When a patient is raised to standing, both shins lean on an upholstered pad at the front of the walker. This part is the stiff core behind the foam.

- Upholstered outline: 404 × 150 mm, corners of 16 mm radius. At least 6 mm of foam must remain round the core's edge.
- The cover is pulled round to the back and its hem must be held there; it will be replaced in service.
- Support: a steel plate, 120 × 60 mm, on the pad's centre, with four holes at ±48 mm across and ±20 mm up. Screws come through from behind and reach 10 mm past the plate; they must not reach the foam.
- Load: 500 N, half of it on each shin, up to 130 mm from the centre.
- Disinfectant may creep in at the hem.
- 100 a year.

Plywood takes staples again and again, so a worn cover can be changed on the same board. That decides the material over sheet metal.

The board is 388 × 134 mm, which leaves an 8 mm rim all round for foam and cover. Its corners have an 8 mm radius, so the rim keeps its width there. At 12 mm thick it hides the screws' 10 mm. A shin's 250 N acts 70 mm beyond the steel plate's edge: 17.5 N·m, or 5.4 MPa in the wood.

Four 3.2 mm pilot holes match the plate. They go right through, so outline and holes are routed in one clamping. Paint seals the edges against disinfectant.

The model, in FreeCAD:

```python
"""Shin board."""

import FreeCAD as App
import Part
from FreeCAD import Vector

SIDES = (-1, 1)


def corners_of(x, y):
    return [(i * x, j * y) for i in SIDES for j in SIDES]


TAPPING_PILOT = 3.2
SHIN_HOLES = corners_of(48, 20)
SHIN_PAD = (404, 150)
PLY_T = 12
PAD_SKIRT = 8


def oblong(width, height, radius, thickness):
    box = Part.makeBox(width, height, thickness, Vector(-width / 2, -height / 2, 0))
    uprights = [e for e in box.Edges if abs(e.BoundBox.ZLength - thickness) < 1e-3]
    return box.makeFillet(radius, uprights)


def drill(shape, mouths, diameter, depth):
    down = Vector(0, 0, -1)
    return shape.cut([Part.makeCylinder(diameter / 2, depth, mouth, down) for mouth in mouths])


def shin_shape(inset, thickness):
    width, height = (size - 2 * inset for size in SHIN_PAD)
    return oblong(width, height, 16 - inset, thickness)


board = shin_shape(PAD_SKIRT, PLY_T)
board = drill(board, [Vector(x, y, PLY_T) for x, y in SHIN_HOLES], TAPPING_PILOT, PLY_T)

result = board
Part.show(result)
```
